This part closes the underside of a benchtop robot's base and carries its electrics, about 2 kg. Datum: middle of the base's width, 245 ahead of the rear ends of its sides; x right, y back, mm.
- Base: 460 wide, y −325 to 255. Its sides end at y 245, where the rear panel begins. The front panel's bottom lip ends at y −300 and must be lapped.
- Base sides above: M4 threads at x ±213, y −185, −20, 140. Feet below, M5 into the same sides: x ±213, y −230, 220.
- Power supply: M4 on 50 × 150 about (125, 45); its screws may enter 3 at most.
- Three drivers: M3 pairs, 112 apart in y, about x −72, y −70, 55, 180.
- Relay: M3, 60 apart in y, about (25, −110). Fuse block: M3, 68 apart in x, about (100, −98).
- Circuit board, 6 above this part: M3 at (−95, −195) plus (±75, ±45) and (0, ±31).
- M4 earth point at (195, 60).
- A rear fan needs an air inlet near the front right.
- 300 a year.

Everything here mounts on one plane, so the tray is a flat sheet, 458 × 560 mm, laser cut with no bends. It reaches y −315 and so laps the front lip by 15 mm. At the rear it falls short: it stops at y 245, where the rear panel's bottom edge bends backward with an outside radius of 4 mm, and leaves a slit of 4 × (√2 − 1) = 1.7 mm between the sides, through which the fan draws air that has cooled nothing. The rear edge must move to y 253, which makes the sheet 568 mm long; it then laps the panel's flange, flat from y 249 to 255, by 4 mm.

I choose 2 mm DC01 steel, powder coated. It takes pressed-in studs and standoffs, so drivers, relay, fuse block and board are fitted from above without loose nuts below. The thickness also suits the supply: an M4 × 5 screw through 2 mm enters it by exactly 3 mm.

The foot screws pass through plain 5.5 mm holes into the base sides. The tray is only clamped there, and the machine's weight goes straight from sides to feet.

Ten slots, 60 × 4 mm, let in cooling air at the front right, the far end from the fan. Their open area is about 2,370 mm². The earth point has a 12 mm pad kept free of powder, so that its washer meets bare steel.

The part in build123d (millimetres):

```python
"""Tray."""

import math
from collections import namedtuple
from build123d import *

CLEARANCE = {3: 3.4, 4: 4.5, 5: 5.5, 6: 6.6}
CLINCH_D = 4.2  # self-clinching nuts and standoffs M3
DRILL_POINT = 118
THICK = 2
BASE_W = 460
DECK_FRONT = -255
DECK_L = 500
DECK_REAR = DECK_FRONT + DECK_L
TRAY_FRONT, TRAY_SCREW_IN = -315, 17
TRAY_SCREW_Y, FOOT_Y = (-185, -20, 140), (-230, 220)
SUPPLY_AT = (125, 45)
SUPPLY_SCREWS = (50, 150)
DRIVER_X = -72
DRIVER_Y = (180, -70, 55)
DRIVER_SCREWS = 112
RELAY_AT = (25, -110)
RELAY_SCREWS = 60
FUSE_AT = (100, -98)
FUSE_SCREWS = 68
EARTH_PAD = 12
EARTH_AT = (195, 60)
BOARD_AT = (-95, -195)
BOARD_HOLES = [(-75, -45), (75, -45), (-75, 45), (75, 45), (0, -31), (0, 31)]
SIDES = {"+X": (1, 0, 0), "-X": (-1, 0, 0), "+Y": (0, 1, 0), "-Y": (0, -1, 0), "+Z": (0, 0, 1), "-Z": (0, 0, -1)}
HANGING = (Align.CENTER, Align.CENTER, Align.MAX)
HoleRow = namedtuple("HoleRow", "kind side mouths d depth through pitch")
HOLE_TABLE = []  # rows for the stud and standoff holes and the bare pad; clearance holes and air slots have none


def spot(side, level, point):
    """A point on a face that looks toward side: level along that axis, point along the other two."""
    place = list(point)
    place.insert("XYZ".index(side[1]), level)
    return tuple(place)


def on_face(side, level, points):
    """Places on a face, each with its z axis out of the face."""
    return [Plane(spot(side, level, p), (0, 1, 0) if side[1] == "X" else (1, 0, 0), SIDES[side]).location for p in points]


def four(width, height, centre=(0, 0)):
    return [(centre[0] + a * width / 2, centre[1] + b * height / 2) for a in (-1, 1) for b in (-1, 1)]


def pair(x, y):
    return [(-x, y), (x, y)]


def about(size, centre=0):
    return centre - size / 2, centre + size / 2


def opening(side, level, points, d, depth):
    with Locations(*on_face(side, level, points)):
        Cylinder(d / 2, depth, align=HANGING, mode=Mode.SUBTRACT)


def point_length(d):
    return d / 2 / math.tan(math.radians(DRILL_POINT / 2))


def drill_cut(side, level, points, d, depth, through):
    opening(side, level, points, d, depth)
    if not through:
        with Locations(*[place * Pos(0, 0, -depth) for place in on_face(side, level, points)]):
            Cone(0, d / 2, point_length(d), align=HANGING, mode=Mode.SUBTRACT)


def enter(kind, side, level, points, d, depth, through, pitch=0):
    HOLE_TABLE.append(HoleRow(kind, side, [spot(side, level, p) for p in points], d, depth, through, pitch))
    return HOLE_TABLE[-1]


def drilled(side, level, points, d, depth, through=True):
    enter("drill", side, level, points, d, depth, through)
    drill_cut(side, level, points, d, depth, through)


def earth_pads(side, level, points):
    """Left bare by the coat."""
    enter("pad", side, level, points, EARTH_PAD, 0, False)


def ear_holes():
    """The tray's studs for the drivers, the relay and the fuse block."""
    drivers = [(DRIVER_X, y) for middle in DRIVER_Y for y in about(DRIVER_SCREWS, middle)]
    return drivers + [(RELAY_AT[0], y) for y in about(RELAY_SCREWS, RELAY_AT[1])] + [(x, FUSE_AT[1]) for x in about(FUSE_SCREWS, FUSE_AT[0])]


def edge_holes(ys):
    return [p for y in ys for p in pair(BASE_W / 2 - TRAY_SCREW_IN, y)]


with BuildPart() as tray:
    with BuildSketch():
        with Locations((0, (TRAY_FRONT + DECK_REAR) / 2)):
            RectangleRounded(BASE_W - 2, DECK_REAR - TRAY_FRONT, 3)
        with Locations((115, -200)), GridLocations(10, 1, 10, 1):  # cooling air comes in here
            SlotOverall(60, 4, rotation=90, mode=Mode.SUBTRACT)
    extrude(amount=THICK)
    opening("+Z", THICK, edge_holes(TRAY_SCREW_Y) + four(*SUPPLY_SCREWS, SUPPLY_AT), CLEARANCE[4], THICK)
    opening("+Z", THICK, edge_holes(FOOT_Y), CLEARANCE[5], THICK)
    drilled("+Z", THICK, [(BOARD_AT[0] + x, BOARD_AT[1] + y) for x, y in BOARD_HOLES], CLINCH_D, THICK)
    drilled("+Z", THICK, [EARTH_AT], 4, THICK)
    earth_pads("+Z", THICK, [EARTH_AT])
    drilled("+Z", THICK, ear_holes(), 3, THICK)

result = tray.part
```
